This part holds one litre of reagent (water, ethanol, dilute hydrochloric acid or sodium hydroxide, at 4 to 40 °C) and carries a motor-driven burette of about 0.8 kg on its rim. It is 101 mm across and 225 mm high, with a GL45 neck: thread 45 x 4 mm, bore 30 mm. A hand-tightened collar, 52 mm across, reaches 23 mm below the rim and pulls a flat flange 42 mm across onto it; a suction tube hangs to 215.5 mm below the rim, and the sprung fins of a stand grip the outside up to 37 mm above the bench. The fins stand inside the stand's opaque wall, 32 mm high and 149 mm across inside, and leave a gap of about 8 mm between each fin's tip and the next fin, seen from outside. Users must see roughly how much is left, the part is steamed at 121 °C, and 2,000 are needed a year.

Borosilicate glass bears all four reagents and the steam, and shows the level. The bottle is blown in a mould and annealed, with a wall of 2 mm and rounded corners at heel and shoulder.

The inside floor lies 5.5 mm above the bench, which leaves 225 - 215.5 - 5.5 = 4 mm under the suction tube. Outside, the middle of the base is raised 2 mm, so the bottle stands on a ring near its edge.

The rim is 5.5 mm wide. Sharp edges there could chip and cut fingers, so both are rounded to 1 mm, which leaves a flat land 3.5 mm wide for the flange to seal on. Below the thread the neck stays 40 mm across until 30 mm under the rim, so the collar's skirt ends 7 mm clear of the shoulder.

The straight wall has an inner radius of 48.5 mm, so 100 ml takes 13.5 mm of height. A mark stands at each 100 ml up to 800. The lowest two, 20 and 34 mm above the bench, stand lower than the fins' tops: they are read from above, looking down at about 30° or more over the stand's wall, with the bottle turned so that they face a gap between two fins. The marks are beads 0.3 mm high in the glass itself, and the inner wall stays smooth behind them.

The part in build123d (millimetres):

```python
"""Bottle."""

from math import pi
from build123d import *

BOTTLE_R, BOTTLE_H, BOTTLE_WALL, BOTTLE_FLOOR = 50.5, 225, 2, 5.5
GL_D = 45
GL_BORE = 30
NECK_R = 20
BOTTLE_OUT = [(0, 2), (30, 2), (36, 0), (BOTTLE_R, 0, 10), (BOTTLE_R, 148, 35), (NECK_R, 192, 10), (NECK_R, 203), (GL_D / 2, 206),
              (GL_D / 2, 222), (NECK_R + 0.5, 223.5), (NECK_R + 0.5, BOTTLE_H, 1)]  # both edges of the rim are rounded, for the fingers
BOTTLE_IN = [(0, BOTTLE_FLOOR), (BOTTLE_R - BOTTLE_WALL, BOTTLE_FLOOR, 10), (BOTTLE_R - BOTTLE_WALL, 147, 33), (17, 191, 12), (GL_BORE / 2, 206, 20),
             (GL_BORE / 2, BOTTLE_H, 1)]
MARKS = [BOTTLE_FLOOR + 1 + ml * 1000 / (pi * (BOTTLE_R - BOTTLE_WALL) ** 2) for ml in range(100, 801, 100)]
MARK_FROM, MARK_ARC, MARK_R, MARK_H = -78, 23, 0.6, 0.3


def outline(points, plane=Plane.XY):
    """A polygon; a third number rounds that corner."""
    with BuildSketch(plane) as sketch:
        Polygon(*[p[:2] for p in points], align=None)
        for x, y, radius in (p for p in points if len(p) == 3):
            fillet(sketch.vertices().sort_by_distance((x, y, 0))[0], radius)
    return sketch.sketch


def revolved(profile):
    """A profile of (radius, height) turned about z."""
    with BuildPart() as body:
        revolve(outline(profile, Plane.XZ), Axis.Z)
    return body.part


with BuildPart() as bottle:
    add(revolved(BOTTLE_OUT + BOTTLE_IN[::-1]))
    with BuildSketch(Plane.XZ.rotated((0, 0, MARK_FROM))):  # a mark for each 100 ml
        with Locations(*[(BOTTLE_R + MARK_H - MARK_R, z) for z in MARKS]):
            Circle(MARK_R)
    revolve(axis=Axis.Z, revolution_arc=MARK_ARC)

result = bottle.part
```
